The body of a vacuum gripper links a suction cup to its hose pipe and to a plate on the robot's flange. The plate, whose shoulder is zero, enters it with a spigot 95.96 across and 13 high that carries an O-ring at 10.2, and has three radial M4 threads at 5.5, at 30°, 150° and 270°. The cup has an M16 stud 18 long and a 64 back, and sits on the axis at the far end; the pipe has 13 of M12 thread and enters square from the side at 90°, 21 above zero. The body folds past the robot's forearm, so it may be at most 120 across. It lifts 7 kg at 0.8 bar below the air, is washed down, and is needed 400 times a year.

Air pressure and 7 kg hardly load this body; its threads and seal set the sizes. It is turned from aluminium 6061-T6 and painted white.

The seat for the plate is a 96 bore, 13.5 deep, with a 0.8 chamfer that leads the O-ring in. The spigot is half a millimetre shorter, so the body rests on the plate's shoulder. On its way in the O-ring crosses the three screw holes, whose edges in the bore would cut it if they were sharp. They are therefore rounded to a radius of 0.5, which ends at 8.25, short of the ring's place.

Outside it is 116 across. The room behind the seat is 88 wide, which leaves a wall of 14 and gives the pipe all 13 of its thread. The M4 screws are countersunk, so no head stands out.

From there the body narrows with rounded corners to a nose 66 across, just wider than the cup's back. The nose has 20 of M16 thread for the 18 stud. The room narrows too, to 44 at its floor, which leaves the metal for that thread.

The part in FreeCAD (millimetres):

```python
"""Vacuum bell.

z runs from the plate toward the cup. It starts at the origin of the robot's last drive, J6, so the plate's shoulder, the brief's zero, lies at z = 93 (BELL_AT)."""

import math
import FreeCAD as App
import Part
from FreeCAD import Vector

WRIST_LENGTH = 200
J6_SEAM = 156
J6_RIM = 39
CLEARANCE = {4: 4.5}
TOOL_PLATE = 10
TOOL_SPIGOT_D = 96
TOOL_SPIGOT = 13
BELL_D, BELL_STRAIGHT, BELL_CONE, BELL_LENGTH, NOSE_D = 116, 39, 65, 81, 66
PIPE_D = 12
PIPE_AT = 21
CHAMBER, BELL_WALL = (44, 61), 14  # floor and depth of the bell's room, and its wall at the pipe
CUP_THREAD = 16
HOLE_ROUND = 0.5  # radius on the screw holes' edges in the bore, which the plate's O-ring crosses


def around(radius, angles, z):
    """Places on a cylinder, looking outward."""
    places = []
    for a in angles:
        turn = App.Rotation(Vector(0, 0, 1), a)
        places.append(App.Placement(turn.multVec(Vector(radius, 0, z)), turn * App.Rotation(Vector(0, 1, 0), 90)))
    return places


def spaced(count, first=0):
    return [first + 360 * k / count for k in range(count)]


class R(float):
    """As a corner's third number: a radius. A plain number there is a chamfer."""


def broken(corners):
    """For each corner of a closed outline: where it starts, its middle if it is round, and where it ends."""
    out = []
    for before, here, after in zip(corners[-1:] + corners[:-1], corners, corners[1:] + corners[:1]):
        p = Vector(here[0], 0, here[1])
        if len(here) == 2:
            out.append((p, None, p))
            continue
        u, v = ((Vector(q[0], 0, q[1]) - p).normalize() for q in (before, after))
        half, size = u.getAngle(v) / 2, float(here[2])
        if isinstance(here[2], R):
            reach = size / math.tan(half)
            out.append((p + u * reach, p + (u + v).normalize() * (size / math.sin(half) - size), p + v * reach))
        else:
            out.append((p + u * size, None, p + v * size))
    return out


def outline(corners):
    """The face within corners (radius, z)."""
    edges, parts = [], broken(corners)
    for (start, middle, end), (onward, _, _) in zip(parts, parts[1:] + parts[:1]):
        if middle is not None:
            edges.append(Part.Arc(start, middle, end).toShape())
        elif (end - start).Length > 1e-6:
            edges.append(Part.LineSegment(start, end).toShape())
        if (onward - end).Length > 1e-6:
            edges.append(Part.LineSegment(end, onward).toShape())
    return Part.Face(Part.Wire(edges))


def barrel(corners):
    return Part.makeSolid(outline(corners).revolve(Vector(0, 0, 0), Vector(0, 0, 1), 360))


FLANGE_FACE = WRIST_LENGTH - J6_SEAM + J6_RIM  # in J6's frame
BELL_AT = FLANGE_FACE + TOOL_PLATE
SCREW_D = 4
SCREW_GRIP = (BELL_D - TOOL_SPIGOT_D) / 2 - 0.3
SCREW_SPOTS = around(TOOL_SPIGOT_D / 2, spaced(3, 150), BELL_AT + 5.5)
PIPE_SEAT = around(BELL_D / 2, [90], BELL_AT + PIPE_AT)[0]


def bell_profile():
    z, seat, room, step = BELL_AT, TOOL_SPIGOT_D / 2, BELL_D / 2 - BELL_WALL, BELL_AT + TOOL_SPIGOT + 0.5
    return [(CUP_THREAD / 2, z + BELL_LENGTH), (CUP_THREAD / 2, z + CHAMBER[1]), (CHAMBER[0] / 2, z + CHAMBER[1]), (room, z + BELL_STRAIGHT - 4),
            (room, step), (seat, step), (seat, z, 0.8),
            (BELL_D / 2, z, 0.8), (BELL_D / 2, z + BELL_STRAIGHT + 3, R(14)), (NOSE_D / 2, z + BELL_CONE, R(6)), (NOSE_D / 2, z + BELL_LENGTH, 0.8)]


def bell_holes():
    """Countersunk screw holes, and the pipe's thread, plain at the major diameter."""
    top, rim, core, depth = 1, 1.12 * SCREW_D + 0.1, CLEARANCE[SCREW_D] / 2, SCREW_GRIP + 0.5
    sunk = barrel([(0, top), (rim + top, top), (core, core - rim), (core, -depth), (0, -depth)])
    head = App.Placement(Vector(0, 0, SCREW_GRIP), App.Rotation(Vector(0, 0, 1), 180))
    holes = [sunk.transformed((s * head).toMatrix()) for s in SCREW_SPOTS]
    depth = BELL_WALL + 0.5
    pipe = Part.makeCylinder(PIPE_D / 2, depth + top, Vector(0, 0, -depth))
    return [*holes, pipe.transformed(PIPE_SEAT.toMatrix())]


bell = barrel(bell_profile())
for hole in bell_holes():
    bell = bell.cut(hole)
near = CLEARANCE[SCREW_D] / 2 + 0.1  # only the holes' edges in the bore lie so close to the screws' spots
rims = [e for e in bell.Edges if any((e.CenterOfMass - s.Base).Length < near for s in SCREW_SPOTS)]

result = bell.makeFillet(HOLE_ROUND, rims)
Part.show(result)
```
